This is the right side member of a 1U, 19-inch console with a pull-out drawer. Rack face (the ear's front) is y = 0, centre plane x = 0, underside z = 0; pairs are (y, z).

- Rack: ear to x 241.3, M6 slot at x 232.55, z 5.95. An M4 thumbscrew engages at x 232.55, z 21.8.
- Slide: lies on face x 220.5; its back has 9 mm openings at the rear bracket's M4 threads and 7 mm ones at its plain holes. M3 at y 40, 174, 365, z 21.8; M4 at (332, 25.5), (350, 16.5), (350, 31).
- Drawer wall: x 211.
- Case tray: y 324 to 505, side at x 220.5, floor underside z 0. M3 at (332, 5), (350, 5), (473, 21.8).
- Covers: rest at z 42.4. M3 at x 216.5, y 329, 381, 488.
- Rear bracket, z 21.8: M4 threads at y 136, 248, 273; 3.5 mm holes at y 14, 63, 222.
- Nothing beyond x 225 behind the ear.
- Tipping moment: 30 N m with the drawer out.
- Indoors, dry. 2,000 a year.

The rail has to take 30 N m in a few millimetres of width, so I make it a channel of 2 mm DC01 steel, laser-cut, bent and powder-coated. With 10.5 mm flanges its section modulus is about 1,200 mm³, which gives 25 MPa. The flanges end at x 212, 1 mm from the drawer.

The lower flange stops at y 322, because the tray's floor takes its place from y 324. The web runs on flat behind it. The upper flange carries clinch nuts for the covers. Their 4.2 mm holes end 0.9 mm from the bend, which would pull them oval, so these three are drilled after bending.

Slide and tray screws are countersunk from outside, so the side stays flush at x 222.5. Larger clinch nuts give the rear bracket its M4 threads. The ear is bent outwards from the same sheet and flat behind, so it seats on any rack post. Tapped M4 directly, its 2 mm give the thumbscrew nearly three turns.

CAD program (FreeCAD, mm):

```python
"""Right rail."""

import math

import FreeCAD as App
import Part
from FreeCAD import Vector

X, Y, Z = Vector(1, 0, 0), Vector(0, 1, 0), Vector(0, 0, 1)
T = 1.2
T_RAIL = 2
BEND_R = 1
CLINCH_HOLE = 4.2
CLINCH_M4_HOLE = 5.4
SUNK_HEAD = 2
SUNK_PLAY = 0.2
SLIDE_SUNK_PLAY = 0.5
RACK_W, RACK_SCREWS, U_H, RACK_SLOT, RACK_SLOT_Z = 482.6, 465.1, 43.6, (10, 6.8), 5.95
MID = U_H / 2
RAIL_X, RAIL_FLANGE, RAIL_FRONT, RAIL_BACK, EAR_H = 222.5, 10.5, 3.5, 505, 32
RAIL_LOW, RAIL_TOP, RAIL_IN = T, U_H - T, RAIL_X - T_RAIL
RAIL_PLAIN_Y, RAIL_TAPPED_Y = (14, 63, 222), (136, 248, 273)  # for the rear brackets of the mounting kit
SLIDE_M3 = [(40, MID), (174, MID), (365, MID)]
SLIDE_M4 = [(332, 25.5), (350, 16.5), (350, 31)]
CASE_FRONT = 324
CASE_SCREW_X, BAR_SCREW_Y, COVER_SCREW_Y = 216.5, 329, (381, 488)
TRAY_SCREWS = [(332, 5), (350, 5), (473, MID)]

back, ear_x = T_RAIL + BEND_R, RACK_W / 2


def block(xs, ys, zs):
    """A box between its limits, as a feature to add or subtract."""
    (x0, x1), (y0, y1), (z0, z1) = xs, ys, zs
    return Part.makeBox(x1 - x0, y1 - y0, z1 - z0, Vector(x0, y0, z0))


def flange(start, end, out, up, leg):
    """A square bend and its leg. start to end is the outside corner; the sheet runs `out` to it, the leg stands `up`."""
    start, end = Vector(*start), Vector(*end)
    outer, inner = back * math.sqrt(0.5), BEND_R * math.sqrt(0.5)

    def at(a, b):
        return start + out * a + up * b

    wire = Part.Wire([
        Part.Arc(at(-back, 0), at(outer - back, back - outer), at(0, back)).toShape(),
        Part.LineSegment(at(0, back), at(0, leg)).toShape(),
        Part.LineSegment(at(0, leg), at(-T_RAIL, leg)).toShape(),
        Part.LineSegment(at(-T_RAIL, leg), at(-T_RAIL, back)).toShape(),
        Part.Arc(at(-T_RAIL, back), at(inner - back, back - inner), at(-back, T_RAIL)).toShape(),
        Part.LineSegment(at(-back, T_RAIL), at(-back, 0)).toShape(),
    ])
    return Part.Face(wire).extrude(end - start)


def sunk_holes(body, places, thread, play=SUNK_PLAY):
    head = (thread + SUNK_HEAD) / 2
    for y, z in places:
        pos = Vector(RAIL_X, y, z)
        hole = Part.makeCylinder((thread + play) / 2, T_RAIL, pos, -X)
        body = body.cut(hole.fuse(Part.makeCone(head, 0, head, pos, -X)))
    return body


rail = block((RAIL_IN, RAIL_X), (RAIL_FRONT, RAIL_BACK), (RAIL_LOW + back, RAIL_TOP - back))
rail = rail.multiFuse([
    block((RAIL_IN, RAIL_X), (CASE_FRONT, RAIL_BACK), (RAIL_LOW, MID)),  # the tray is the lower flange here
    flange((RAIL_X, RAIL_FRONT, RAIL_TOP), (RAIL_X, RAIL_BACK - BEND_R, RAIL_TOP), Z, -X, RAIL_FLANGE),
    flange((RAIL_X, RAIL_FRONT, RAIL_LOW), (RAIL_X, CASE_FRONT - T_RAIL, RAIL_LOW), -Z, -X, RAIL_FLANGE),
])
rail = rail.cut(block((RAIL_IN, RAIL_X), (CASE_FRONT - T_RAIL, CASE_FRONT), (0, RAIL_LOW + back + 1)))

# Ear, with the EIA-310 slot for an M6 screw and the thumbscrew's thread; its back is flat for any post
rail = rail.multiFuse([
    block((RAIL_IN, RAIL_X), (back, RAIL_FRONT), (RAIL_LOW + back, EAR_H)),
    flange((RAIL_IN, 0, RAIL_LOW + back), (RAIL_IN, 0, EAR_H), -Y, X, ear_x - RAIL_IN),
    block((RAIL_X + T_RAIL, ear_x), (0, T_RAIL), (0, MID)),
]).removeSplitter()
ear_corners = [e for e in rail.Edges if e.BoundBox.XMin > ear_x - 0.01 and e.BoundBox.ZLength < 0.01]
rail = rail.makeFillet(2.5, ear_corners)
flange_corners = [
    e for e in rail.Edges
    if e.BoundBox.XMax < RAIL_X - RAIL_FLANGE + 0.01 and e.BoundBox.YMax < RAIL_FRONT + 0.01
]
rail = rail.makeFillet(3, flange_corners)

slot_x, slot_r = RACK_SCREWS / 2, RACK_SLOT[1] / 2
x0, x1 = slot_x - RACK_SLOT[0] / 2 + slot_r, slot_x + RACK_SLOT[0] / 2 - slot_r
z0, z1 = RACK_SLOT_Z - slot_r, RACK_SLOT_Z + slot_r
slot = Part.Wire([
    Part.LineSegment(Vector(x0, 0, z0), Vector(x1, 0, z0)).toShape(),
    Part.Arc(Vector(x1, 0, z0), Vector(x1 + slot_r, 0, RACK_SLOT_Z), Vector(x1, 0, z1)).toShape(),
    Part.LineSegment(Vector(x1, 0, z1), Vector(x0, 0, z1)).toShape(),
    Part.Arc(Vector(x0, 0, z1), Vector(x0 - slot_r, 0, RACK_SLOT_Z), Vector(x0, 0, z0)).toShape(),
])
rail = rail.cut(Part.Face(slot).extrude(Y * T_RAIL))
rail = rail.cut(Part.makeCylinder(4 / 2, 3, Vector(RACK_SCREWS / 2, 0, MID), Y))

for y in (BAR_SCREW_Y, *COVER_SCREW_Y):
    rail = rail.cut(Part.makeCylinder(CLINCH_HOLE / 2, 3, Vector(CASE_SCREW_X, y, RAIL_TOP), -Z))

for y in RAIL_TAPPED_Y:
    rail = rail.cut(Part.makeCylinder(CLINCH_M4_HOLE / 2, 3, Vector(RAIL_X, y, MID), -X))
for y in RAIL_PLAIN_Y:
    rail = rail.cut(Part.makeCylinder(3.5 / 2, 3, Vector(RAIL_X, y, MID), -X))
rail = sunk_holes(rail, TRAY_SCREWS, 3)
rail = sunk_holes(rail, SLIDE_M3, 3, SLIDE_SUNK_PLAY)
rail = sunk_holes(rail, SLIDE_M4, 4, SLIDE_SUNK_PLAY)

result = rail
Part.show(result)
```
